In a ceiling rack for wafer pods, this piece holds one end of the lowest shelf and the sensor hub. Sizes run from the shelf's middle (y), the beams' underside (z) and their end faces (x, outward).

- Two beams butt against it, with M6 ports at y ±65 and ±145.5, z 15.
- A floor strip lies beneath: M5 screws at x 20, y ±40.
- Two uprights of the same section rise from its ends, centrelines at y ±275.
- Two hollow guard legs, closed at the top, stand on it at y ±127.5, z 60.
- Outer face: hub from z 25 to 55, M5 screws at y ±100, z 40; bare M5 earth point at y -190, z 40.
- Load: 265 N down (half of a 36 kg shelf and two 9 kg pods); 765 N sideways in an earthquake.
- Cleanroom, wiped with alcohol and water; no open hollows.
- 200 a year.

A closed tube suits a part that is wiped and takes screws on three faces. I use 60 x 40 x 5 mm tube in 6063-T6, sawn, drilled in a jig, welded into the frame and powder coated with it. Plugs keep the powder out of the M5 threads, and a 12 mm round mask keeps the face bare at the earth point.

Both ends are mitred at 45°, so the tube is 610 mm long below and 490 mm above, and the uprights close it.

Each beam screw passes an 11 mm hole in the outer wall and clamps only the inner wall, through a 6.6 mm hole. Clamping across both walls would squeeze the tube. Caps close the outer holes, which end 4.5 mm below the hub.

Nobody can hold a nut inside, so the strip, hub and earth screws have M5 threads in the wall. Its 5 mm gives six turns. A 6 mm vent under each guard leg lets hot air out during welding.

An earthquake hardly loads it: 765 N x 550 mm / 4 = 105 N·m, or 10 MPa on 10,400 mm³.

CAD program (build123d, mm):

```python
"""Far carrier, tapped for the hub and the earth screw.

The origin is the middle of the tube: 30 above the beams' underside and 20 outward of their end faces.
"""

from math import radians, tan
from build123d import *

FRAME_T, EDGE_R = 40, 1           # thickness of an end frame, and the corners of its sections
CLEAR = {4: 4.5, 5: 5.5, 6: 6.6}
CBORE_D = 11
TUBE_H = 60
TUBE_WALL = 5
DROP_Y = 275
GUARD_W = 285
GUARD_TUBE = 30
VENT_D = 6
GUARD_Y = (GUARD_W - GUARD_TUBE) / 2
BEAM_H = 30
BEAM_PORTS = (65, 145.5)
STRIP_SCREW_Y = 40
DRAFT = 1
HUB_SCREW_Y = 100
HUB_UP = 40
EARTH_Y = -190
FAR_THREADS = (EARTH_Y, -HUB_SCREW_Y, HUB_SCREW_Y)
UP = (Align.CENTER, Align.CENTER, Align.MIN)
DOWN = (Align.CENTER, Align.CENTER, Align.MAX)


def facing(origin, way):
    """A place on a face, with z along its outward normal."""
    return Plane(origin, z_dir=way).location


def slope(height, angle=DRAFT):
    return height * tan(radians(angle))


def mitred_tube(start, end, start_mitre, end_mitre, height=TUBE_H, wall=TUBE_WALL):
    """A tube along y; a positive mitre leans the top of its cut toward +y."""
    a, b = slope(height / 2, start_mitre), slope(height / 2, end_mitre)
    with BuildPart() as tube:
        with BuildSketch(Plane.XZ):
            RectangleRounded(FRAME_T, height, EDGE_R)
            Rectangle(FRAME_T - 2 * wall, height - 2 * wall, mode=Mode.SUBTRACT)
        extrude(amount=end - start + height, both=True)
        with BuildSketch(Plane.YZ):
            Polygon((start - a, -height / 2), (end - b, -height / 2), (end + b, height / 2), (start + a, height / 2), align=None)
        extrude(amount=FRAME_T, both=True, mode=Mode.INTERSECT)
    return tube.part


def shelf_bearer(start, end, start_mitre, end_mitre, hand=1):
    """A tube that takes the beams and floor strip of a row. Screw heads pass its outer wall and clamp the inner one."""
    with BuildPart() as tube:
        add(mitred_tube(start, end, start_mitre, end_mitre))
        with Locations(*[facing((hand * FRAME_T / 2, side * y, (BEAM_H - TUBE_H) / 2), (hand, 0, 0)) for side in (-1, 1) for y in BEAM_PORTS]):
            CounterBoreHole(CLEAR[6] / 2, CBORE_D / 2, TUBE_WALL)
        with Locations(*[(0, side * STRIP_SCREW_Y, -TUBE_H / 2) for side in (-1, 1)]):
            Cylinder(2.5, TUBE_WALL, align=UP, mode=Mode.SUBTRACT)
    return tube.part


def make_near_carrier():
    with BuildPart() as tube:
        add(shelf_bearer(-DROP_Y, DROP_Y, 45, -45))
        with Locations(*[(0, side * GUARD_Y, TUBE_H / 2) for side in (-1, 1)]):
            Cylinder(VENT_D / 2, TUBE_WALL, align=DOWN, mode=Mode.SUBTRACT)   # vents of the guard
    return tube.part


with BuildPart() as tube:
    add(make_near_carrier())
    with Locations(*[facing((FRAME_T / 2, y, HUB_UP - TUBE_H / 2), (1, 0, 0)) for y in FAR_THREADS]):
        Cylinder(2.5, TUBE_WALL, align=DOWN, mode=Mode.SUBTRACT)

result = tube.part
```
